Sliding steel covers close the front of a lifting column. Design the guide along their right edge. Datum: column front x = 0 (forward is negative), centre y = 0, floor z = 0.

It is screwed to a milled flat at x = -6 by M6 screws at y = 297, z = 140, 365, 740, 1,100, 1,495 and 1,735. The column's opening ends at y = 282; plates inside begin at x = 30. The guide passes through a cut-out in the column's lid, z = 1,762 to 1,765, which ends at x = 27 and y = 284. Height available: z = 112 to 1,878.

Three layers of 2 mm cover have mid-planes at x = -2, 9 and 20. Their plastic shoes are 5.4 mm thick, reach y = 272 and need 2 mm of side play. Resting covers need 4 mm pins at y = 261: one at z = 1,258 for the front layer, and at z = 973 and 123 through the front two.

Fixed panels lie on its front at x = -12. Spatter and dust. 40 a year.

The guide has one section over its whole length, with three deep, narrow grooves. Milling those over 1.7 m would be slow, so I take an extruded profile in 6063-T6, sawn to 1,746 mm and drilled in a jig.

Each groove is 6 mm wide, which leaves a 5.4 mm shoe 0.6 mm of play. Its bottom at y = 274 gives the 2 mm at the side. The grooves follow the covers' pitch of 11 mm, with 5 mm walls between them.

The body ends at y = 278, 4 mm clear of the column's opening, and at x = 26, 4 mm ahead of the plates inside and 1 mm ahead of the lid's edge. A 6 mm flange reaches out to y = 312 over the milled flat and takes the screws in 6.6 mm holes.

The pin holes start at the front face. Each runs through the wall behind its pin into the next groove, so both ends of a pin are held.

The model, in CadQuery:

```python
"""Right edge strip."""

import cadquery as cq

COL_TOP = 1765
SHEET = 2
STRIP_Z, STRIP_Y, STRIP_X, STRIP_BACK = (114, 1860), (256, 312), (-12, 26), 278  # a strip's body stands 4 clear of the column's opening
STRIP_HOLE_Y, STRIP_HOLE_Z = 297, (140, 365, 740, 1100, 1495, 1735)
STRIP_SEAT = 6
COVER_STEP = 11
COVER_W = 540
UPPER_H = 295
LOWER_H = 345
OUTER_SLAT_X, INNER_SLAT_X, SHIELD_X = [STRIP_X[0] - SHEET + k * COVER_STEP for k in (1, 2, 3)]
SLAT_LAP = 10
STOP_Y, STOP_D, UPPER_SHOULDER, LOWER_SHOULDER = 261, 4, 75, 80  # each slat comes to rest with its shoulders on two pins
PANELS_Z = ((114, 390), (1470, COL_TOP))
GROOVE_W, SIDE_PLAY = 6, 2  # only the covers' shoes touch the grooves; their play toward each groove's bottom
SHOE_W = 14
SHOE_NOTCH = 5
SHOE_X = COVER_W / 2 - SHOE_NOTCH
SLATS_REST = [PANELS_Z[1][0] - k * (UPPER_H - SLAT_LAP) for k in (2, 1)] + [PANELS_Z[0][1] - LOWER_H] * 2
STOP_PINS = [(z + shoulder - STOP_D / 2, length) for z, shoulder, length in zip(SLATS_REST, (UPPER_SHOULDER, UPPER_SHOULDER, LOWER_SHOULDER), (28, 16, 28))]


def strip_section():
    """The edge strip on the +y side, with a groove for each of the three layers of covers."""
    (x0, x1), (y0, y1), bottom = STRIP_X, STRIP_Y, SHOE_X + SHOE_W / 2 + SIDE_PLAY
    grooves = [(x + (SHEET + s * GROOVE_W) / 2, y) for x in (OUTER_SLAT_X, INNER_SLAT_X, SHIELD_X) for s, y in ((-1, y0), (-1, bottom), (1, bottom), (1, y0))]
    return [(x0, y0), *grooves, (x1, y0), (x1, STRIP_BACK), (-STRIP_SEAT, STRIP_BACK), (-STRIP_SEAT, y1), (x0 + 3, y1), (x0, y1 - 3)]


strip = (
    cq.Workplane("XY", origin=(0, 0, STRIP_Z[0]))
    .polyline(strip_section())
    .close()
    .extrude(STRIP_Z[1] - STRIP_Z[0])
)

side = cq.Workplane("YZ", origin=(STRIP_X[0], 0, 0))
strip = strip.cut(
    side.pushPoints([(STRIP_HOLE_Y, z) for z in STRIP_HOLE_Z]).circle(6.6 / 2).extrude(-STRIP_X[0])
)
for z, length in STOP_PINS:
    strip = strip.cut(side.center(STOP_Y, z).circle(STOP_D / 2).extrude(length + 3))  # comes out in the next groove

result = strip
```
